We build 2,000 bench microscopes a year, and each needs one shroud round the light between its base and the collector lens. Heights are above the bench.

1. The top of the base is a flat slope, falling 20.5 degrees to the front. It crosses the optical axis at 60 mm. The light comes up through a 35 mm opening there.
2. The lens cell lies level, with its underside at 78 mm. It is 58 mm across and has a clear bore of 37 mm.
3. Two M3 screws, 25 mm left and right of the axis, come up from inside the base and pull the cell down. Tightening them must not change the cell's height or tilt.
4. No light may escape sideways into the user's eyes.
5. The outside gets drops of immersion oil and is wiped with 70% ethanol.

A sloping base and a level lens cell need a hollow wedge between them. Moulding makes it in one piece, and at 2,000 a year that repays a mould. Opaque ABS keeps the light in; its resistance to oil and ethanol is still to be tested.

The lower rim is cut flat at 20.5 degrees, so it sits on the base all round. The walls are 2.2 mm thick and lean inwards by about 3 degrees at the sides and more at the front, which frees the part from its mould.

The screws would bend a 2.2 mm roof that stood on its rim alone. Each therefore passes through a boss of 7.5 mm that reaches from the cell down to the base, 78 - 60 = 18 mm. The bosses take the clamping force. Their holes widen upwards from 3.4 to 3.8 mm, for the mould's pins.

The bosses stand on the slope, so the upright screws push the shroud forwards with tan 20.5 = 0.37 of their force, and ABS on the painted base may grip with only about 0.3. An M3 screw has 0.2 mm of play each way in the 3.4 mm hole of the boss, and as much in that of the base. Tightening could thus slide a centred shroud by 0.4 mm and lower the cell by 0.4 x 0.37 = 0.15 mm, against point 3.

The fitter therefore puts both screws in loosely, pushes the shroud forwards until they stop it, and only then tightens them, to 0.1 N m. That leaves no play for the slope to take up. The holes are narrowest at the base, so each screw is held close to where the two parts meet and hardly bends. It pulls with about 0.1 / (0.2 x 0.003) = 170 N, ample for a lens cell, and has to hold back (0.37 - 0.3) x 170 = 12 N, which is little for the screw and the boss. The cell stands 0.15 mm low from the start, about as much as the moulding itself may vary. Tightening still shortens the bosses, which have a section of about 30 mm2 and a modulus of about 2,300 N/mm2, by 170 x 18 / (30 x 2,300) = 0.04 mm, alike on both sides. Point 3 is met but for that; 0.3 N m would make it 0.13 mm.

The opening in the roof is 38 mm wide, 0.5 mm clear of the cell's bore all round when centred. Pushed forwards, the shroud sits 0.2 mm ahead of the screws and the cell, which leaves 0.3 mm at the back, so it cuts off no light.

CAD program (build123d, mm):

```python
"""Lamp shroud."""

from functools import cache
from math import cos, radians, sin
from build123d import *

CUT = Mode.SUBTRACT
RIGHT = (1, 0, 0)
UP = (0, 0, 1)
COARSE = {1.6: 0.35, 2: 0.4, 2.5: 0.45, 3: 0.5, 4: 0.7}  # metric thread pitches
SLOPE = 20.5
DECK = Plane((0, 0, 60), RIGHT, (0, -sin(radians(SLOPE)), cos(radians(SLOPE))))  # top of the base
SHROUD_TOP = 78


def drilled(d, depth, along, points, **more):
    return [dict(at=tuple(p), along=tuple(along), d=d, depth=depth, **more) for p in points]


def tapped(d, depth, along, points):
    return drilled(d - COARSE[d], depth + 2 * COARSE[d], along, points, tap=d, tap_depth=depth)


CELL_SCREWS = tapped(3, 10, UP, [(x, 0, SHROUD_TOP) for x in (-25, 25)])


def polygon(points, r=0):
    with BuildSketch() as sketch:
        Polygon(*points, align=None)
        if r:
            fillet(sketch.vertices(), r)
    return sketch.sketch


def prism(outline, z0, z1, plane=Plane.XY, taper=0, mode=Mode.ADD):
    """Extrudes a sketch, or the polygon through some points, from z0 to z1 over the plane."""
    sketch = polygon(outline) if isinstance(outline, list) else outline
    return extrude(plane.offset(z0) * sketch, abs(z1 - z0), plane.z_dir * (1 if z1 > z0 else -1), taper=taper, mode=mode)


def tapered(first, z0, second, z1, plane=Plane.XY, mode=Mode.ADD):
    return loft([plane.offset(z0) * first, plane.offset(z1) * second], ruled=True, mode=mode)


def disc(d, at=(0, 0)):
    with BuildSketch() as sketch, Locations(at):
        Circle(d / 2)
    return sketch.sketch


def bowed(half, front, corner, rear, r_front, r_rear):
    """A plan with straight sides and a convex front."""
    with BuildSketch() as plan:
        with BuildLine():
            Polyline((half, corner), (half, rear), (-half, rear), (-half, corner))
            ThreePointArc((-half, corner), (0, front), (half, corner))
        make_face()
        fillet(plan.vertices().group_by(Axis.Y)[0], r_front)
        fillet(plan.vertices().group_by(Axis.Y)[-1], r_rear)
    return plan.sketch


@cache
def shroud_body(wall):
    with BuildPart() as body:
        tapered(bowed(40.5 - wall, -52 + wall, -37 + wall, 32 - wall, 12 - wall, 8 - wall), 36, bowed(38 - wall, -44 + wall, -30 + wall, 30 - wall, 12 - wall, 8 - wall), SHROUD_TOP - wall)
        fillet(body.faces().sort_by(Axis.Z)[-1].edges(), 3.5 - wall)
        split(bisect_by=DECK)
    return body.part


with BuildPart() as shroud:
    add(shroud_body(0))
    add(shroud_body(2.2), mode=CUT)
    for hole in CELL_SCREWS:  # spacer bosses
        prism(disc(7.5, hole["at"][:2]), SHROUD_TOP - 1, 55, taper=1)
        prism(disc(3.4, hole["at"][:2]), 59, SHROUD_TOP, taper=-0.6, mode=CUT)  # narrowest at the base, where the screw stops the shroud
    prism(disc(38), SHROUD_TOP, 70, taper=-1, mode=CUT)
    split(bisect_by=DECK)

result = shroud.part
```
